Datum: ground level midway between four rotor axes at (±70, ±70); x forward, z up; mm.
- Closes the body of a toy quadcopter and works its power switch. 200,000 a year.
- Lower body, whose tail is a door: x −75 to 78.5, 50 wide; rim at z 76.3, falling from x 50 to z 66 at the nose.
- Arms leave 49° (front) and 53° (rear) off the centre line. Cover their roots from 40.3 to 74 inboard of each rotor, 14.4 widening to 21.2, and bear on them at z 76.3.
- Screws of 1.4 come from below: two per arm, 49 inboard and 5.2 to each side, from z 71.2; two at (65, ±15), from z 67.2.
- Switch button: top at (−5.5, 0, 86.7), 3.5 N, travel 0.25.
- Door latch: springy tongue, 12 wide, rear face x −68.5, tip z 82; needs a catch behind it.
- Keep down the battery tray (z 77.3 at x −52, y ±12.5) and side light boards (z 72.2, y ±18), and the light board that stands in each arm's root (z 76.1, 58.2 inboard of the rotor, 5 to one side).

This is mostly a cover on a craft that must be light, so I mould it in PP with a 0.7 mm skin. The crown is arched, which stiffens it without ribs. Everything inside hangs straight down, so cavity and core form it with no slides.

The power control is part of the skin: a keyhole slit 0.6 mm wide frees a tab, and PP stands the bending. A plunger 12.5 mm from the tab's root ends 0.3 mm above the button, so the shell's own flexing doesn't switch the craft. A low spine stiffens the tab between root and plunger.

Ten 3 mm bosses with 1.1 mm pilots take the screws. Over the arms the lid is thinned from below, except at its rim, where it bears on the arm, and over the arm's light board, which it clears by 0.2 mm. Two 0.9 mm ribs at the tail catch the latch by 2.2 mm, and their 35° ramp bends it aside as the door shuts. Other ribs reach down to the tray and the light boards.

The model, in build123d:

```python
"""Top shell."""

import functools
import math
from itertools import accumulate
from build123d import *

WALL, SKIN = 0.8, 0.7  # the lower body's wall, and this shell's; PP, since the shop moulds ABS no thinner than 0.9, too heavy to fly well
RIB_DRAFT = 0.6
RIB = 0.9
PLAY = 0.15  # over the side light boards
PILOT = 1.1
BOSS = 3.0
SPACING = 140
FRONT_ARM, REAR_ARM = 49, 53  # degrees off the centre line
ROTORS = {
    "front left": (1, 1, FRONT_ARM, -1, 124),
    "front right": (1, -1, -FRONT_ARM, 1, 40),
    "rear right": (-1, -1, REAR_ARM - 180, -1, 142),
    "rear left": (-1, 1, 180 - REAR_ARM, 1, 41),
}
PLAN = [(78.5, 0), (78, 6), (76.2, 12), (71, 17.5), (63, 21.5), (53, 24), (40, 25), (20, 24), (0, 22.5), (-25, 21), (-48, 19),
        (-62, 17.6), (-69.6, 16.4), (-73.8, 13.2), (-75.1, 7), (-75.3, 0)]  # half outline, nose to tail
CROWN = [(-78, 16.5, 84, 86.5), (-70, 17, 85.5, 89.5), (-60, 18, 86, 91), (-45, 19.5, 86, 92), (-25, 21, 86, 93), (0, 22.5, 86, 93.5),
         (20, 24, 85.5, 93), (36, 25, 83.5, 91.5), (50, 25, 80, 88.5), (61, 24, 75.5, 84), (69.5, 23, 71.5, 79.5), (76.5, 22, 67, 74.5),
         (82.5, 21, 62, 69)]  # x, half width and height of the shoulder, height of the ridge
CROWN_ARCH = [(0, 1), (0.35, 0.94), (0.65, 0.73), (0.85, 0.4), (1, 0), (1.15, -0.52)]  # share of half width, share of rise
SEAM = 76.3  # where the shells meet
SEAM_KNEE, NOSE_SEAM = 50, 66  # the seam drops from here to the nose
NOSE_SCREW, NOSE_SEAT = (65, 15), 66
TAB_X = -7.5
TAB_R = 5
TAB_ROOT = -18
TAB_NECK = 3.6
SLIT = 0.6
PLUNGER_X, PLUNGER_GAP = TAB_X + 2, 0.3  # toward the tab's tip; over the switch at rest
DECK = 77.5
ARM_HALF, ARM_ROOT = 7.2, -40.3
STUB_END, STUB_HALF = -74, 10.6
STUB_SCREW = (-49, 5.2)
TENON_Z = 70
TENON_T = 1.2
CHEEK_L = 5.8
CELL_T = 10
CELL_Z = 65.6
BAY_ROOF = CELL_Z + 1.1 * CELL_T
BAY_THROAT = -50.5
FINGER_X = -68.5
FINGER_TOP = 82
CATCH_Z, CATCH_RAMP = FINGER_TOP - 2.2, 35
BOARD_Z = 80.9
BOARD_T = 0.8
SWITCH_H = 3.5
BUTTON_H = 1.5
LIGHT_X = -58.2
SIDE_LIGHT_Y = 17.9
SIDE_LIGHT_Z = 70
SIDE_LIGHT_W = 4.4


def tan(degrees):
    return math.tan(math.radians(degrees))


def post(x, y, root, tip, d, draft=RIB_DRAFT):
    """An upright boss, or the pin that cores a hole: d across at its tip, wider toward its root."""
    plane, h = Plane((x, y, root), x_dir=(1, 0, 0), z_dir=(0, 0, tip - root)), abs(tip - root)
    return Solid.make_cone(d / 2 + h * tan(draft), d / 2, h, plane) if draft else Solid.make_cylinder(d / 2, h, plane)


def lead_in(z, way, d, size=0.3):
    """The chamfer at the mouth of a bore that runs from z toward way."""
    return Solid.make_cone(d / 2 + size, d / 2 - 0.05, size + 0.05, Plane((0, 0, z), x_dir=(1, 0, 0), z_dir=(0, 0, way)))


def pilot(x, y, mouth, floor, d=PILOT, draft=0):
    """A cored hole for a screw or peg, with its lead-in."""
    return post(x, y, mouth, floor, d, draft) + Pos(x, y) * lead_in(mouth, math.copysign(1, floor - mouth), d)


def slab(x0, x1, y0, y1, z0, z1):
    return Solid.make_box(abs(x1 - x0), abs(y1 - y0), abs(z1 - z0), Plane((min(x0, x1), min(y0, y1), min(z0, z1))))


def rib(x0, x1, y0, y1, root, tip, draft=RIB_DRAFT):
    """An upright rib or pocket: these sizes at its tip, wider toward its root."""
    (x0, x1), (y0, y1) = sorted((x0, x1)), sorted((y0, y1))
    ring = lambda g, z: Wire.make_polygon([(x0 - g, y0 - g, z), (x1 + g, y0 - g, z), (x1 + g, y1 + g, z), (x0 - g, y1 + g, z)])
    return Solid.make_loft([ring(abs(tip - root) * tan(draft), root), ring(0, tip)], ruled=True)


def across(points, y0, y1):
    """A profile of (x, z) drawn across the craft."""
    return Solid.extrude(Face(Wire.make_polygon([(x, y0, z) for x, z in points])), (0, y1 - y0, 0))


def heading(points, k, closed):
    """The direction of a smooth curve at its point k."""
    steps = [points[(i + 1) % len(points)] - points[i] for i in (k - 1, k) if closed or 0 <= i < len(points) - 1]
    return sum((s / s.length**2 for s in steps), Vector()).normalized()


def inward(grid, wall, closed):
    """A net of surface points, moved into the material by the wall."""
    normal = lambda k, i: heading(grid[k], i, closed).cross(heading([row[i] for row in grid], k, False)).normalized()
    return [[p + normal(k, i) * wall for i, p in enumerate(row)] for k, row in enumerate(grid)]


ARMS = [Pos(sx * SPACING / 2, sy * SPACING / 2) * Rot(Z=arm) for sx, sy, arm, _, _ in ROTORS.values()]
SIDES = (1, -1)


def on_arm(k, x, y, z):
    return tuple((ARMS[k] * Pos(x, y, z)).position)


OUTLINE = [Vector(x, y) for x, y in PLAN] + [Vector(x, -y) for x, y in PLAN[-2:0:-1]]
NOSE, TAIL = 0, len(PLAN) - 1


def outline(inset):
    return [p + Vector(0, 0, 1).cross(heading(OUTLINE, k, True)) * inset for k, p in enumerate(OUTLINE)]


def ring(points, start=NOSE):
    steps = [(b - a).length for a, b in zip(OUTLINE, OUTLINE[1:] + OUTLINE[:1])]
    return Wire([Edge.make_spline(points[start:] + points[:start], periodic=True, parameters=[0, *accumulate(steps[start:] + steps[:start])])])


@functools.cache
def upper_body(wall=0):
    """The drafted outline under an arched crown; they meet in the shoulder's crease."""
    walls = Solid.make_loft([ring([p + Vector(0, 0, z) for p in outline(wall + (z - SEAM + 3) * tan(1.5))], TAIL) for z in (55, 100)], ruled=True)
    arch = [(-share, rise) for share, rise in CROWN_ARCH[:0:-1]] + CROWN_ARCH
    grid = [[Vector(x, share * half, shoulder + rise * (ridge - shoulder)) for share, rise in arch] for x, half, shoulder, ridge in CROWN]
    crown = Face.make_surface_from_array_of_points(inward(grid, wall, False), tol=0.02, min_deg=3, max_deg=3)
    return walls & Solid.extrude(crown, (0, 0, -45))


def under_seam(drop=0):
    slope = (NOSE_SEAM - SEAM) / (PLAN[0][0] - SEAM_KNEE)
    past = NOSE_SEAM + 4 * slope - drop
    return across([(-130, 20), (130, 20), (130, past), (PLAN[0][0] + 4, past), (SEAM_KNEE, SEAM - drop), (-130, SEAM - drop)], -90, 90)


def stub_outline(inset, z, end=ARM_ROOT):
    half = lambda x: ARM_HALF + (STUB_HALF - ARM_HALF) * (x - ARM_ROOT) / (STUB_END - ARM_ROOT) - inset
    return Wire.make_polygon([(STUB_END, -half(STUB_END), z), (end, -half(end), z), (end, half(end), z), (STUB_END, half(STUB_END), z)])


STUB_SCREWS = [on_arm(k, STUB_SCREW[0], side * STUB_SCREW[1], 0)[:2] for k in range(4) for side in SIDES]
NOSE_SCREWS = [(NOSE_SCREW[0], side * NOSE_SCREW[1]) for side in SIDES]
SWITCH_Z = BOARD_Z + BOARD_T


def tab_slit():
    """The keyhole slit that frees the power tab."""
    key = lambda grow, root: post(TAB_X, 0, 88, 96, 2 * (TAB_R + grow), 0) + slab(root, TAB_X, -TAB_NECK - grow, TAB_NECK + grow, 88, 96)
    return key(SLIT, TAB_ROOT) - key(0, TAB_ROOT - 1)


@functools.cache
def stub_lid():
    with BuildPart() as lid:
        add(Solid.make_loft([stub_outline(0, SEAM), stub_outline(0.1, DECK)], ruled=True))
        chamfer(lid.edges().group_by(Axis.Z)[-1].sort_by(SortBy.LENGTH)[-2:], 0.55)
    return lid.part


@functools.cache
def lid_pocket():
    """The lid is thinned from below, but for its rim, its outer end and middle, which bear on the arm, and a bar over the arm's light board."""
    end = ARM_ROOT - CHEEK_L - 0.5
    pocket = Solid.make_loft([stub_outline(RIB, SEAM - 0.1, end), stub_outline(RIB + 0.1, DECK - SKIN, end - 0.1)], ruled=True)
    return pocket - slab(LIGHT_X, ARM_ROOT, -SKIN, SKIN, 70, 80) - slab(LIGHT_X - SKIN / 2, LIGHT_X + SKIN / 2, -15, 15, 70, 80)


inside = upper_body(SKIN / 2)
with BuildPart() as shell:
    add([upper_body(), *(place * stub_lid() for place in ARMS)])
    add([upper_body(SKIN), under_seam(), *(place * lid_pocket() for place in ARMS)], mode=Mode.SUBTRACT)
    # screw bosses
    add([post(x, y, DECK - SKIN / 2, TENON_Z + TENON_T, BOSS) for x, y in STUB_SCREWS])
    add([post(x, y, 95, NOSE_SEAT + 1.2, BOSS) & inside for x, y in NOSE_SCREWS])
    # plunger and spine of the power tab, ribs that hold the bay down, the door's catch with its lead-in
    add(post(PLUNGER_X, 0, 95, SWITCH_Z + SWITCH_H + BUTTON_H + PLUNGER_GAP, 1.8) & inside)
    add(rib(TAB_ROOT + 3, PLUNGER_X, -SKIN / 2, SKIN / 2, 95, CROWN[5][3] - 2.2) & inside)
    add([rib(BAY_THROAT - 3, BAY_THROAT - 0.5, side * 12, side * (12 + RIB), 95, BAY_ROOF + SKIN) & inside for side in SIDES])
    ramp = across([(FINGER_X - 5 / tan(CATCH_RAMP), CATCH_Z - 5), (FINGER_X + 1, CATCH_Z - 5), (FINGER_X + 1, CATCH_Z + tan(CATCH_RAMP))], -9, 9)
    add([(rib(PLAN[-1][0] - 1, FINGER_X - 0.06, side * 1.8, side * (1.8 + RIB), 95, SEAM) & inside) - ramp for side in SIDES])
    # ribs that locate it in the lower shell, and keep the side lights in their slots
    for x, y in ((-13, 21 - WALL), (7, 22.8 - WALL)):
        for side in SIDES:
            locating = rib(x - SKIN / 2, x + SKIN / 2, side * (SIDE_LIGHT_Y + 0.2), side * 30, 95, SIDE_LIGHT_Z + SIDE_LIGHT_W / 2 + PLAY)
            add((locating & inside) - rib(x - 2, x + 2, side * y, side * 30, 70, SEAM))
    with BuildPart(mode=Mode.SUBTRACT):
        add(tab_slit())
        add([pilot(x, y, TENON_Z + TENON_T, SEAM) for x, y in STUB_SCREWS])
        add([pilot(x, y, NOSE_SEAT + 1.2, NOSE_SEAT + 6) for x, y in NOSE_SCREWS])

result = shell.part
```
